- Anchors a chain tensioner inside a robot's hull; 120 a year.
- It is fixed to the inner face of a 4 mm side wall in aluminium 5052. Nothing may show or leak outside.
- Datum: midway between the tensioner's two M5 screws in their first position. The screws lie 15 mm to each side, on a level line, and reach 5.8 mm into the part.
- Slots in the tensioner let it move down 13 mm. The chain needs 26 mm in all before it is renewed.
- M3 threads for a latch come through the wall 12 mm above the datum.
- Load: up to about 400 N upward from a worn chain, 27 mm out from the pad's face.
- Inside a closed hull, beside an oily chain.

The wall may not be pierced, and 4 mm is thin for M5 threads under a cantilevered load. In a separate 8 mm plate the screws engage over 5.8 mm, about 1.2 diameters, against 0.8 in the wall. It is laser-cut from the wall's own alloy, 5052, so it can be welded on, and it is tapped after welding so that heat cannot spoil the threads. The wall then closes the holes, so they are finished with a bottoming tap. Its lead of two pitches leaves about 6.4 mm of full thread, enough for the screws' 5.8 mm.

The tensioner's slots cover only half of the 26 mm. Longer slots would make the tensioner taller, so the pad has a second pair of threads 13 mm below the first. When the slots are used up, the screws move down.

The plate is 52 × 31 mm with 3 mm corners. It ends 10 mm above the datum, which just clears the latch threads at 12 mm, and runs 8 mm past the lower holes. Only 0.5 mm is left beside the latch threads, and a weld bead would run into them. So the upper edge stays unwelded, and the plate is welded along both ends and the lower edge, where the load tries to lift it.

CAD program (CadQuery, mm):

```python
"""Shoe pad. Welded inside the hull's side; the shoe's screws move to the lower holes when a worn chain has used up its slots."""

import cadquery as cq

SHOE_HOLES = (-15, 15)
SHOE_PAD_T = 8
SHOE_TRAVEL = 13

result = (
    cq.Workplane("XY", origin=(0, -SHOE_TRAVEL - 8, 0))
    .box(52, SHOE_TRAVEL + 18, SHOE_PAD_T, centered=(True, False, False))
    .edges("|Z")
    .fillet(3)
    .faces(">Z")
    .workplane(origin=(0, 0, SHOE_PAD_T))
    .pushPoints([(u, v) for v in (0, -SHOE_TRAVEL) for u in SHOE_HOLES])
    .hole(5)
)
```
